A robot's wheel hub has a 33 mm service hole in its outer face, through which a bearing is pressed out. Cover it.

- The aluminium hub has a round recess, 102 mm across and 2.5 mm deep, with the hole at its centre.
- Three M3 threads lie in the recess floor on a 40 mm radius, equally spaced.
- The tyre's side stands 3.5 mm above the recess floor. Cover and fastenings must stay below it, since the wheel brushes along walls and kerbs.
- No working load.
- Rain, salt and sun; the hub may warm by 40 K.
- It must come off with a hand tool.
- 200 a year.

With no load to carry, the cover can be a flat disc. It is routed from black ASA sheet, which stands sunlight without paint and needs no mould.

At 3 mm thick it stands 0.5 mm out of the recess and 0.5 mm below the tyre's side. A 0.5 mm chamfer takes the sharp edge off where it may brush a wall.

Plastic grows more than the aluminium round it: over 102 mm and 40 K, by about 0.3 mm. The disc is therefore 101.6 mm across, 0.4 mm smaller than its recess.

Three M3 countersunk screws hold it, so no head stands out. Their sinks go 1.7 mm deep and leave 1.3 mm of sheet under each head. The holes are 3.4 mm. Sealant under the disc keeps water from the bearing.

Taking out the screws doesn't free the cap from its sealant. The gap round it is only 0.2 mm, so no blade gets under it to cut the sealant, and the chamfered edge gives no grip. Three M4 threads therefore go through it, on the 40 mm radius and midway between the screws. M4 screws 8 mm long, turned into them by turns, press on the recess floor and lift the disc by up to 5 mm, clear of its 2.5 mm recess. The sealant goes only round the 33 mm hole and round each M3 screw, clear of these threads. In use the threads are empty, and rain that comes through them stops at the sealant.

The part in build123d (millimetres):

```python
"""Hub cap. Closes the hole through which the outer bearing is pressed out."""

from build123d import *

CLEAR = {3: 3.4, 4: 4.5, 5: 5.5, 6: 6.4, 8: 8.5}
SINK = 2.24  # ISO 10642 head, in thread diameters
CAP_D = 102
CAP_T = 3
CAP_PLAY = 0.4
CAP_EDGE = 0.5
CAP_SCREW_R, CAP_SCREWS = 40, 3
LIFT_DRILL = 3.3  # tapped M4, for the screws that lift the cap off its sealant
ON_FLOOR = (Align.CENTER, Align.CENTER, Align.MIN)

with BuildPart() as cap:
    Cylinder((CAP_D - CAP_PLAY) / 2, CAP_T, align=ON_FLOOR)
    chamfer(cap.edges().sort_by(Axis.Z)[-1], CAP_EDGE)
    with Locations((0, 0, CAP_T)), PolarLocations(CAP_SCREW_R, CAP_SCREWS):
        CounterSinkHole(CLEAR[3] / 2, SINK * 3 / 2, counter_sink_angle=90)
    with PolarLocations(CAP_SCREW_R, CAP_SCREWS, 180 / CAP_SCREWS):  # midway between the screws
        Hole(LIFT_DRILL / 2)

result = cap.part
```
